Where the carrying handle of a pool cleaner runs into the body, a two-piece cover hides the left arm, and this is its lower piece. Taking the floor under the robot's centre as datum, X toward the handle, the round grip of 22 mm ends at (225, 65.5, 49); from there an arm 16.6 mm thick runs on at 148° to X and turns into the body's rounded end near x 194, y 83. The upper piece meets this one level at z 49, and its boss comes down through the arm to z 39.5 at (200.4, 80.9), with a pilot for a 3.5 mm tapping screw from below. The handle takes the lifting load, so the cover sees only hands and knocks, in sun and chlorinated water; 20,000 a year.

With no lifting load to carry, this can be a shell. It is injection moulded in ASA for the sun, with 2.5 mm walls, open at the top so that it leaves the mould upward.

It starts at the grip's own 22 mm width, so the hand feels no step, and grows deeper toward the body. Its inner side follows the body's surface with a gap of 0.25 mm, which keeps the two from rubbing. The far end would run out to a feather edge there, so I cut it off to leave a blunt land.

Inside, one 11 mm boss rises to z 39.5 and meets the boss of the upper piece. The screw head sits in a 7.2 mm well from below, under 2.5 mm of material, so nothing shows from above. The top edge stops 0.05 mm under the joint plane.

The part in CadQuery (millimetres):

```python
"""Lower left horn."""

from math import cos, pi, radians, sin, tan
import cadquery as cq

WALL, DRAFT = 2.5, 0.7
CLEAR = 3.9  # holes for the 3.5 tapping screws
AXLE_Z = 83
CROWN_BASE, CROWN_TOP, CROWN_LONG, CROWN_WIDE = 50, 191, 213, 154
NOSE_LEAN, SIDE_LEAN = 0.27, 0.026
LONG_FULLNESS, WIDE_FULLNESS = (3.7, 3.1), (4.4, 2.9)  # (how late the flank turns in, how flat the top is)
PLAN_FULLNESS = (2.9, 4.3)
SPLIT_Z = AXLE_Z
HOOD_INSET = 3
BELLY_Z, BILGE_Z, BILGE_LONG, BILGE_WIDE = 10, 46, 56, 7
GRIP_Z = 49
HORN_AT = (225, 65.5)
HORN_HEADING = 148
HORN_ROWS = [(0, -11, 11, 11, 11), (13, -12, 11.8, 13, 13.5), (28, -13.5, 13.5, 17, 17), (44, -16, 16, 23, 20), (60, -18, 18, 29, 22), (78, -15, 20, 33, 21), (96, -1, 28, 33, 16)]  # along, outer, inner, above, below
HORN_END, HORN_TIP_X, HORN_GAP = 72, 230, 0.25  # a land in place of its feather edge on the tray, and a flat for the gate
HORN_SCREW_AT, HORN_SEAT_Z = 29, 39.5


def heading(angle, length=1.0):
    return cq.Vector(length * cos(radians(angle)), length * sin(radians(angle)), 0)


def post(at, d, z0, z1, draft=DRAFT):
    """A boss or core pin along Z: d across at z1, wider by its draft at z0."""
    length = z1 - z0
    return cq.Solid.makeCone(d / 2 + length * tan(radians(draft)), d / 2, length, cq.Vector(*at, z0), cq.Vector(0, 0, 1))


def plan(z, a, b, nx, ny):
    points = []
    for k in range(48):
        c, s, reach = cos(k * pi / 24), sin(k * pi / 24), 1
        for _ in range(12):
            reach /= (abs(reach * c) ** nx + abs(reach * s) ** ny) ** (2 / (nx + ny))
        points.append(cq.Vector(a * reach * c, b * reach * s, z))
    return cq.Wire.assembleEdges([cq.Edge.makeSpline(points, periodic=True, parameters=list(range(49)))])


def crown_row(z, inset):
    rise = (z - CROWN_BASE) / (CROWN_TOP - inset - CROWN_BASE)
    a = (CROWN_LONG - inset - NOSE_LEAN * (z - CROWN_BASE)) * (1 - rise ** LONG_FULLNESS[0]) ** (1 / LONG_FULLNESS[1])
    b = (CROWN_WIDE - inset - SIDE_LEAN * (z - CROWN_BASE)) * (1 - rise ** WIDE_FULLNESS[0]) ** (1 / WIDE_FULLNESS[1])
    return (z, a, b, *(n + (2 - n) * rise ** 3 for n in PLAN_FULLNESS))


def bowl(inset, top=SPLIT_Z):
    """The tray's body: leaning walls that turn into the belly."""
    _, a, b, nx, ny = crown_row(SPLIT_Z, HOOD_INSET)
    walls = [(top + (BILGE_Z - top) * k / 4, 0) for k in range(4)]
    bilge = [(BILGE_Z - (BILGE_Z - BELLY_Z - inset) * sin(radians(t)) / sin(radians(84)), 1 - cos(radians(t))) for t in (0, 13, 26, 38, 50, 60, 69, 77, 84)]
    lean = lambda z: inset + SIDE_LEAN * (SPLIT_Z - z)
    return cq.Solid.makeLoft([plan(z, a - lean(z) - (BILGE_LONG - inset) * k, b - lean(z) - (BILGE_WIDE - inset) * k, nx, ny) for z, k in walls + bilge])


HORN_PLANE = cq.Plane(origin=(*HORN_AT, GRIP_Z), xDir=heading(HORN_HEADING), normal=(0, 0, 1))
HORN_SIDE = cq.Plane(origin=(*HORN_AT, GRIP_Z), xDir=heading(HORN_HEADING), normal=heading(HORN_HEADING - 90))
HORN_SCREW = (cq.Vector(*HORN_AT, 0) + heading(HORN_HEADING, HORN_SCREW_AT)).toTuple()[:2]


def across(profile, half):
    """A side profile of (along, up) corners, drawn out to both sides of the horn."""
    return cq.Workplane(HORN_SIDE).polyline(profile).close().extrude(half, both=True)


def horn_section(along, outer, inner, above, below, t):
    points = []
    for k in range(24):
        c, s = cos(k * pi / 12), sin(k * pi / 12)
        points.append(HORN_PLANE.toWorldCoords((along, (outer + inner) / 2 + ((inner - outer) / 2 - t) * c, ((above if s > 0 else below) - t) * s)))
    return cq.Wire.assembleEdges([cq.Edge.makeSpline(points[18:] + points[:18], periodic=True, parameters=list(range(25)))])


def horn_body(t):
    rows = [(along + (-t if k == 0 else t if k == len(HORN_ROWS) - 1 else 0) * 0.4, *rest) for k, (along, *rest) in enumerate(HORN_ROWS)]
    return cq.Workplane(obj=cq.Solid.makeLoft([horn_section(*row, t) for row in rows]))


def horn_seam():
    """The joint between grip and horn: it opens a little upward and downward, for draft."""
    return across([(-0.1, 0), (-0.45, 14), (0.45, 14), (0.1, 0), (0.45, -14), (-0.45, -14)], 14)


def past_horn():
    return across([(HORN_END, 0), (HORN_END - 18, 45), (130, 45), (130, -45), (HORN_END - 22, -45)], 60)


def lower_horn():
    room = cq.Workplane(origin=(100, 0, 0)).box(HORN_TIP_X - 100, 200, GRIP_Z - 0.05, centered=False)
    hollow = horn_body(WALL).cut(cq.Workplane(obj=post(HORN_SCREW, 11, 20, HORN_SEAT_Z)))
    screw_hole = cq.Workplane(origin=(*HORN_SCREW, 20)).circle(CLEAR / 2).extrude(GRIP_Z - 20)
    return (
        horn_body(0)
        .cut(horn_seam())
        .cut(past_horn())
        .cut(cq.Workplane(obj=post(HORN_SCREW, 7.2, 20, HORN_SEAT_Z - WALL)))
        .cut(hollow)
        .cut(cq.Workplane(obj=bowl(-HORN_GAP)))
        .intersect(room)
        .cut(screw_hole)
    )


result = lower_horn()
```
